- Swivelling holder of a robot vacuum's front roller; it must follow every turn by itself. Heights in mm from the floor.
- Roller: 18 across, 11.2 wide, on a steel pin 2 across and 16.8 long, with a knurl under a head 3.2 across.
- Swivel stem: steel, 4 across, knurled; its head, 6.4 across, bears upward at height 20. Stem and fork turn together.
- Chassis: a round cup 33.6 across at its roof at 23, widening by 1° a side down to its mouth at 9; above that a recess 9.8 across, whose roof at 28 takes the thrust; above that the stem's bearing.
- Loads: 2 N standing, 75 N when the nose comes down off a sill.
- Hair and grit lie on the floor.
- One per robot: 100,000 a year.

The fork turns against the chassis without grease, so I mould it in acetal, which slides well and grips a knurl.

The roller's pin sits 4.5 mm behind the swivel axis; that trail swings the roller round behind the motion. Two cheeks stand 12 mm apart and are 2.4 mm thick at the root; they taper by 0.6° a side, so at the pin they are 0.5 mm clear of the roller on each side and 2.2 mm thick. At 75 N each bears about 9 MPa under the pin.

A hub 9 mm across rises to 28 mm and takes the thrust on its top, at under 2 MPa if spread evenly. The roller's load comes up 4.5 mm off the axis, just outside the hub's top, so the rim on that side bears several times as much, and the stem's bearing keeps the fork from tipping; acetal yields only at about 60 MPa. Its bore is 0.06 mm under the stem's size and holds the knurl.

Round the roller runs a skirt 32 mm across. It fills the cup to a gap of 1 mm and leaves hair little way in. It ends 11.5 mm above the floor, so the pin at 9 mm, head included, goes in below it, and so do the mould's side pins that core the holes.

CAD program (build123d, mm):

```python
"""Caster fork."""

from build123d import *

DRAFT = 1
FINE_DRAFT = 0.6
THIN = 2
PIN = 2  # the roller's knurled pin
PIN_TIGHT = PIN - 0.02
PIVOT_LONG = 16.8
LEAD_IN = 0.3
CASTER_D = 32
CASTER_SKIRT = 11.5
TRAIL = 4.5
ROLLER_D, ROLLER_WIDE, FORK_HUB_D, FORK_HUB_Z = 18, 11.2, 9, 28
STEM_D = 4
STEM_Z = 20


def discs(d, *at):
    with BuildSketch() as sketch:
        with Locations(*(at or [(0, 0)])):
            Circle(d / 2)
    return sketch.sketch


def oblong(x0, x1, y0, y1, r=0, grow=0):
    with BuildSketch() as sketch:
        with Locations(((x0 + x1) / 2, (y0 + y1) / 2)):
            Rectangle(abs(x1 - x0) + 2 * grow, abs(y1 - y0) + 2 * grow)
        if r:
            fillet(sketch.vertices(), r + grow)
    return sketch.sketch


def drawn(sketch, z0, z1, draft=DRAFT, plane=Plane.XY):
    """The sketch, laid at z0 and drawn to z1; it narrows on the way by the draft (widens, if that is negative)."""
    way, solids = plane.z_dir * (1 if z1 > z0 else -1), []
    for face in sketch.faces():
        solid = Solid.extrude(face.moved(plane.offset(z0).location), way * abs(z1 - z0))
        if draft:
            sides = [f for f in solid.faces() if abs(f.normal_at().dot(way)) < 0.5]
            solid = solid.draft(sides, Plane(plane.offset(z0).origin, z_dir=way), draft)
        solids.append(solid)
    return Part(solids)


def pad(*args, **words):
    add(drawn(*args, **words))


def pocket(*args, **words):
    add(drawn(*args, **words), mode=Mode.SUBTRACT)


def bore(d, z0, z1, *at, plane=Plane.XY):
    pocket(discs(d, *at), z0, z1, 0, plane)


def lead_in(d, z, way, *at, plane=Plane.XY):
    """A chamfer at the mouth z of a bore that runs up (way 1) or down (-1) from there."""
    pocket(discs(d + 2 * LEAD_IN, *at), z, z + way * (LEAD_IN + 0.1), 45, plane)


def paired(sketch):
    return Sketch([*sketch.faces(), *[f.mirror(Plane.YZ) for f in sketch.faces()]])


skirt, cheek = CASTER_SKIRT, ROLLER_WIDE / 2 + 0.4
with BuildPart() as fork:
    pad(discs(CASTER_D), skirt, STEM_Z + THIN)
    pocket(discs(CASTER_D - 3.2), skirt, STEM_Z)
    pad(discs(FORK_HUB_D), STEM_Z, FORK_HUB_Z)  # its top is the thrust face
    pad(paired(oblong(cheek, PIVOT_LONG / 2, -TRAIL - 3.8, -TRAIL + 3.8)), STEM_Z, ROLLER_D / 2 - 3.4, FINE_DRAFT)
    bore(STEM_D - 0.06, STEM_Z, FORK_HUB_Z)  # on the stem's knurl
    bore(PIN_TIGHT, -PIVOT_LONG / 2, PIVOT_LONG / 2, (-TRAIL, ROLLER_D / 2), plane=Plane.YZ)
    lead_in(PIN_TIGHT, PIVOT_LONG / 2, -1, (-TRAIL, ROLLER_D / 2), plane=Plane.YZ)
    lead_in(STEM_D - 0.06, STEM_Z, 1)

result = fork.part
```
